Two equal half bands clamp a transformer's platform to a round concrete pole that is 256 mm across at their lower edge and tapers 1 in 75 upward. The halves are drawn together by M16 bolts 162 mm from the pole's axis on both sides, tightened to 18 N m, and 6 mm gussets will be welded on flush with both edges at each bolt; going round from one bolt, a stay may be welded on at 40° and a beam's seat or its ribs at 130°. The platform pulls sideways with 9.3 kN (3.02 kN m over 325 mm to a lower band), the bands stay outdoors for the transformer's life, and 1,000 are needed a year, from a shop whose deburring tumbler takes nothing over 300 mm.

A strip bent to the pole needs no tool of its own: it is laser cut from S235, its ears are folded, and it is rolled. Galvanising follows the welding, so the welds are coated too.

The section is 60 x 6 mm. Even if one band took the whole pull, its ring would see 9,300 / 360 = 26 MPa in tension. The width is also what the bolts need: between the gussets 48 mm stay free for a 30 mm washer and a spanner.

The ears depend on those gussets. At 18 N m a bolt pulls about 18 / (0.2 x 0.016) = 5.6 kN, some 24 mm from the fold, which would put over 350 MPa into a plain ear. They reach 186 mm from the axis, past bolt and gussets.

The inside radius is 128 mm, the pole's at the lower edge. Facing ears stand 20 mm apart, so the bolts can draw the bands tight. The strip is too long to tumble, so its edges are broken by hand.

The model, in CadQuery:

```python
"""Platform band."""

from math import sqrt
import cadquery as cq

CLEAR = {3: 3.4, 4: 4.5, 6: 6.6, 8: 9, 10: 11, 12: 13.5, 16: 18}
EDGE_BREAK = 0.25  # on cut edges that a hand meets
TANK_Z = 600
FOOT_H = 80
POLE_D = 262
POLE_TAPER = 75
BAND_W, BAND_T, BAND_BEND = 60, 6, 6
EAR_GAP = 10
EAR_BOLT = 162
EAR_END = 186
BEAM_H = 80
BEAM_TOP = TANK_Z - FOOT_H
BEAM_Z = BEAM_TOP - BEAM_H / 2


def pole_r(z):
    return round((POLE_D - z / POLE_TAPER) / 2, 1)


PLATFORM_R = pole_r(BEAM_Z - BAND_W / 2)
OUTER_R = PLATFORM_R + BAND_T
EAR_OUT = EAR_GAP + BAND_T

# The two arcs of each bend share a centre at (bend_x, -bend_y)
bend_r = OUTER_R + BAND_BEND
bend_y = EAR_OUT + BAND_BEND
bend_x = sqrt(bend_r**2 - bend_y**2)


def bend_end(r, side):
    """Where a bend runs into the arc of radius r around the pole."""
    return (side * bend_x * r / bend_r, -bend_y * r / bend_r)


result = (
    cq.Workplane("XY")
    .moveTo(EAR_END, -EAR_OUT)
    .lineTo(bend_x, -EAR_OUT)
    .tangentArcPoint(bend_end(OUTER_R, 1), relative=False)
    .threePointArc((0, -OUTER_R), bend_end(OUTER_R, -1))
    .tangentArcPoint((-bend_x, -EAR_OUT), relative=False)
    .lineTo(-EAR_END, -EAR_OUT)
    .lineTo(-EAR_END, -EAR_GAP)
    .lineTo(-bend_x, -EAR_GAP)
    .tangentArcPoint(bend_end(PLATFORM_R, -1), relative=False)
    .threePointArc((0, -PLATFORM_R), bend_end(PLATFORM_R, 1))
    .tangentArcPoint((bend_x, -EAR_GAP), relative=False)
    .lineTo(EAR_END, -EAR_GAP)
    .close()
    .extrude(BAND_W / 2, both=True)
    .faces("|Z or |X")
    .edges()
    .chamfer(EDGE_BREAK)
    .copyWorkplane(cq.Workplane("ZX"))
    .pushPoints([(0, -EAR_BOLT), (0, EAR_BOLT)])
    .hole(CLEAR[16])
)
```
